- Closes the cable box at the back of a robot's base and carries its plug-in connections. It comes off for service.
- Datum: centre of the box opening, seen from outside, x right and y up.
- Opening 164 × 112 mm, corners 10 mm. Four M5 threads around it, on 180 × 126 mm. A 1 mm rubber sheet lies between.
- Power connector at (0, −33): body 110 × 34 mm, four M4 screws on 130 × 32 mm.
- Encoder socket, M20 thread, at (66, 8).
- One signal socket and two air unions, M12 threads, at (−70, 42), (−70, 22) and (−70, 2).
- Inside, a circuit board on four M3 spacers, 94 × 52 mm apart, centred on (−4, 23).
- The power is 220 V, so the plate must be earthed. The cable screens also reach the base through it, from the shells of the encoder and signal sockets and from the board's spacers.
- Loads: plugs pushed and pulled by hand. Dust and oil mist, IP54.
- 300 a year.

A flat plate can do all of this, with an earth stud and a few bare spots on its back, so it is laser cut from 4 mm S235 and powder coated. No bend is needed.

Its outline is 196 × 140 mm. That overlaps the opening by 16 mm at the sides and 14 mm above and below, enough for the rubber and the M5 screws outside the opening.

The thickness also serves the threads. The power connector's M4 screws get 4 / 0.7 = 5.7 turns and the M3 spacers 8 turns, so both are tapped straight into the plate and need no nuts. The round sockets pass through holes 0.4 mm larger than their threads and are held by their own locknuts. The power cut-out is 112 × 35 mm, with 3 mm corners.

The plate's fixing gives it no sure earth: it lies on rubber, and the heads of its M5 screws bear on paint, so a fault at the power connector could make it live. An M5 stud, 12 mm long, is therefore welded to its back at (66, 40) before coating, and capped to keep it free of paint. A 1 mm lug, a 0.6 mm toothed washer and a 4.7 mm nut take up 6.3 mm of it.

A lead from the stud to the base's earth screw is asked of the wiring's designer: 2.5 mm², green-yellow, 250 mm long, with an M5 ring lug at each end. At that length the other wires pull tight before it when the plate comes off. The earth screw, an M5 × 12, still has 9.4 mm in its thread with this second lug under it.

Paint would also part the screens from the plate. So the back is masked, and stays bare, where the locknuts and spacers bear: round the encoder socket's hole (28 mm across), the signal socket's hole (18 mm) and the four M3 threads (7 mm). All these spots lie inside the rubber, away from dust and oil mist.

The model, in OpenSCAD:

```openscad
// Connector plate.

$fn = 96;

M5_CLEARANCE = 5.5;

PANEL = [196, 140, 4];
PANEL_RADIUS = 6;
PANEL_BOLTS = [180, 126];
POWER_INLET = [0, -33];
POWER_CUTOUT = [112, 35, 3];  // width, height, corner radius
POWER_BOLTS = [130, 32];
POWER_THREAD = 4;
ENCODER_INLET = [66, 8];
SIGNAL_INLET = [-70, 42];
ENCODER_THREAD = 20;
SERVICE_THREAD = 12;
THREAD_PLAY = 0.4;
AIR_INLETS = [for (y = [-20, -40]) SIGNAL_INLET + [0, y]];
BOARD = [104, 62];
BOARD_PLACE = [-4, 23];
SPACER_STUDS = [BOARD[0] - 10, BOARD[1] - 10];
SPACER_THREAD = 3;
EARTH_STUD = [5, 12];  // M5, welded to the back, for the lead to the base's earth screw
EARTH_PLACE = [66, 40];
// No paint on the stud, nor on the back within 28 mm circles at the encoder socket, 18 mm at the signal socket and 7 mm at the M3 threads

eps = 0.01;

module oblong(width, height, radius) {
    offset(r = radius)
        square([width - 2 * radius, height - 2 * radius], center = true);
}

// Four holes at the corners of a rectangle.
module corner_holes(size, d) {
    for (a = [-1, 1], b = [-1, 1])
        translate([a * size[0] / 2, b * size[1] / 2])
            circle(d = d);
}

module panel() {
    linear_extrude(PANEL[2])
        difference() {
            oblong(PANEL[0], PANEL[1], PANEL_RADIUS);

            translate(POWER_INLET) {
                oblong(POWER_CUTOUT[0], POWER_CUTOUT[1], POWER_CUTOUT[2]);
                corner_holes(POWER_BOLTS, POWER_THREAD);
            }

            translate(ENCODER_INLET)
                circle(d = ENCODER_THREAD + THREAD_PLAY);
            for (place = concat([SIGNAL_INLET], AIR_INLETS))
                translate(place)
                    circle(d = SERVICE_THREAD + THREAD_PLAY);

            corner_holes(PANEL_BOLTS, M5_CLEARANCE);
            translate(BOARD_PLACE)
                corner_holes(SPACER_STUDS, SPACER_THREAD);
        }
}

union() {
    panel();
    translate([EARTH_PLACE[0], EARTH_PLACE[1], -EARTH_STUD[1]])
        cylinder(d = EARTH_STUD[0], h = EARTH_STUD[1] + eps);
}
```
